A drone's camera is tilted by a 2 g servo that needs a rigid home between two side arms, close enough in position for its pinion to mesh properly. From the tilt axis and the craft's middle plane, the servo is 16 long, 8.2 high and 14 deep, with its shaft 14.6 aft, 4 from its front end, pointing right, and its output face 8.2 to the right; three 0.5 mm leads leave its foot 23.5 aft. The arms lie against the box 9.1 to each side, each with four dowels in the corners of an opening from 10.45 to 26.75 aft and 4.25 up and down, and a 1.4 × 7 screw, 29 aft and 3.3 down, that enters 3.9 mm. The camera sweeps a 7.5 radius in front, there is room from 5.3 below the axis to 5.7 above, the servo peaks at 20 mN m, and 200,000 are wanted yearly.

The simplest home is a sleeve with a mouth at each side: the servo slides in from the right, and the arms close the ends. It is injection moulded in nylon and pulled sideways, along the servo's depth. The outside is 10.4 mm high, within the room given, and its front wall stands about 2 mm behind the camera's sweep.

A 1 mm floor stops the servo's foot 5.8 mm left of the middle, which puts the output face in its place. An opening in that floor and a notch in the rear wall let the leads out.

The sleeve's walls need draft, and a servo held by sloping walls would sit loosely. Six ribs without draft therefore touch it at its ends, top and bottom, and fix the pinion's centre. They start 1.5 mm inside the right mouth and run on to the floor, 13.4 mm long. Ribs of 3 mm near the shaft's side would locate the servo too, but they would end 4.5 mm inside the mouth, where the hollow behind them is 0.11 mm wider on each side, and the core would catch on them as it draws out. Both mouths fit the arms' dowels. A boss along the rear edge has a pilot 5 mm deep at each end for the screws.

CAD program (CadQuery, mm):

```python
"""Servo box. A sleeve round the servo; its front is the wall behind the camera."""

import math
import cadquery as cq

WALL, DRAFT = 1.0, 1.0
SIDES = (-1, 1)
PILOT = 1.1
BOSS = 3.2
ARM_IN = 9.1
ARM_H = 5.2
MODULE = 0.4
WHEEL_TEETH = 22
PINION_TEETH = 17
IDLER_Y = MODULE * (WHEEL_TEETH + PINION_TEETH) / 2
SERVO_Y = IDLER_Y + MODULE * PINION_TEETH
SERVO_L = 16
SERVO_W = 8.2
SERVO_H = 14
SERVO_NOSE = 4
SERVO_TOP = 8.2
BOX_FRONT, BOX_BACK = SERVO_Y - SERVO_NOSE - 1.1, SERVO_Y - SERVO_NOSE + SERVO_L + 1.1
BOX_SCREW = (BOX_BACK + 1.3, -3.3)
BOX_MOUTH = ((BOX_FRONT + 0.95, BOX_BACK - 0.95), 4.25)
LINTEL = (0.6, 1.0)  # the ledge over the box's front: deep, high


def tan(degrees):
    return math.tan(math.radians(degrees))


def block(y, z, start, end, draft=0.5, r=0):
    """A rectangle drawn along x from start to end; it narrows by the draft."""
    (y0, y1), (z0, z1) = sorted(y), sorted(z)
    sketch = cq.Sketch().rect(y1 - y0, z1 - z0)
    if r:
        sketch = sketch.vertices().fillet(r).reset()
    return (
        cq.Workplane("YZ", origin=(start, (y0 + y1) / 2, (z0 + z1) / 2))
        .placeSketch(sketch)
        .extrude(end - start, taper=draft)
    )


def peg(at, d, start, end, draft=0.5):
    """A round boss or core pin, d across at its start."""
    length = abs(end - start)
    direction = cq.Vector(math.copysign(1, end - start), 0, 0)
    return cq.Workplane(
        obj=cq.Solid.makeCone(d / 2, d / 2 - length * tan(draft), length, cq.Vector(start, *at), direction)
    )


def span(half):
    return -half, half


def around(centre, size):
    return centre - size / 2, centre + size / 2


servo_foot = SERVO_H - SERVO_TOP
box = (
    block((BOX_FRONT - 0.05, BOX_BACK + 0.05), span(ARM_H), -ARM_IN, ARM_IN, r=0.6)
    .union(peg(BOX_SCREW, BOSS + 0.2, -ARM_IN, ARM_IN))
    .union(block((BOX_FRONT - LINTEL[0], BOX_FRONT + 0.7), (ARM_H - LINTEL[1] - 0.2, ARM_H), -ARM_IN, ARM_IN))
)
mouth = BOX_MOUTH[0], span(BOX_MOUTH[1])
for s, floor in zip(SIDES, (servo_foot, servo_foot + WALL)):
    box = box.cut(block(*mouth, s * ARM_IN, floor))

# Ribs without draft locate the servo, and so its pinion; they run on to the floor, so that the core draws out
nose, tail = SERVO_Y - SERVO_NOSE, SERVO_Y - SERVO_NOSE + SERVO_L
ribs = [((nose - 0.5, nose), span(0.5)), ((tail, tail + 0.5), span(0.5))]
ribs += [(around(y, 1), (s * SERVO_W / 2, s * (SERVO_W / 2 + 0.5))) for y in (SERVO_Y, tail - 3) for s in SIDES]
for rib in ribs:
    box = box.union(block(*rib, 0.6 - SERVO_TOP, servo_foot + 0.1, draft=0))

box = box.cut(block((BOX_BACK - 7, BOX_BACK - 1.3), span(2), servo_foot - 1, servo_foot + 2, draft=0))

# The slot through the back widens outwards, so it is drawn from its wide end
slot_floor, slot_end = servo_foot + WALL, ARM_IN + 1
flare = (slot_end - slot_floor) * tan(DRAFT)
box = box.cut(
    block(
        (BOX_BACK - 3 - flare, BOX_BACK + 0.5 + flare),
        (-0.6 - flare, 1.4 + flare),
        slot_end,
        slot_floor,
        draft=DRAFT,
    )
)
for s in SIDES:
    box = box.cut(peg(BOX_SCREW, PILOT + 0.04, s * ARM_IN, s * (ARM_IN - 5)))

result = box
```
